Four closed rings join the front and back belts of an exoskeleton's corset. Each ring is made of two identical pieces, and we need you to design that piece: 160 a year.

The belts are 80 mm wide and 2 mm thick. Each wraps round one long side of the ring, and the two pull directly apart. From the ring's centre, the belts' edges lie at ±40 mm along the long sides. The two wrapped belts must not touch each other, and on two of the rings one belt is drawn through by hand at every fitting.

The corset may have to hold 900 N, which four belt ends share, so count on 225 N per ring. The ring lies at the wearer's side over padding, and is exposed to sweat and cleaning.

Belts slide best over a round, smooth bar, so the piece is bent from 6 mm wire in 304, which stands up to sweat. The closed ring measures 88 by 22 mm on its centreline. That gives 82 mm inside for the 80 mm belts, and 12 mm between the wrapped sides, or 9 mm where the belts' edges ride up the corners.

Each half is a U with unequal legs. One ends 28 mm past the middle of its long side, the other 28 mm before it. Two of them, one turned by 180°, meet end to end for butt welding. Resistance welding would upset the ends, and 2 mm of that would use up the belts' play, so weld them by TIG, for which the legs need no spare length. Both seams lie under the belts, and a bead would chafe them: grind and polish the welds flush with the wire before the belts go on.

With 225 N spread along a side, bending is about 1.3 N m at the corners, and falls to zero some 30 mm from the middle. In a straight bar that would be 62 MPa; the tight bend raises it to about 90 MPa on its inside, well below the 200 MPa or so at which 304 yields. The welds lie almost at that point. Corners of 7 mm radius let the belts' edges ride on a curve.

The model, in build123d:

```python
"""Belt ring half. Two are butt-welded by TIG into a closed ring, and the welds ground flush. The seams lie near the corners, where the belt bends it least."""

from build123d import *

RING = (22, 88, 7)
RING_WIRE = 6
RING_WELD = 28  # along a long side, from its middle
NORTH = (0, 1, 0)


def discs(d, points=((0, 0),)):
    with BuildSketch() as sketch:
        with Locations(*points):
            Circle(d / 2)
    return sketch.sketch


w, h, r = RING
with BuildPart() as part:
    with BuildLine() as way:
        FilletPolyline((w / 2, RING_WELD), (w / 2, h / 2), (-w / 2, h / 2), (-w / 2, -RING_WELD), radius=r)
    sweep(Plane((w / 2, RING_WELD, 0), z_dir=NORTH) * discs(RING_WIRE), path=way.line)

result = part.part
```
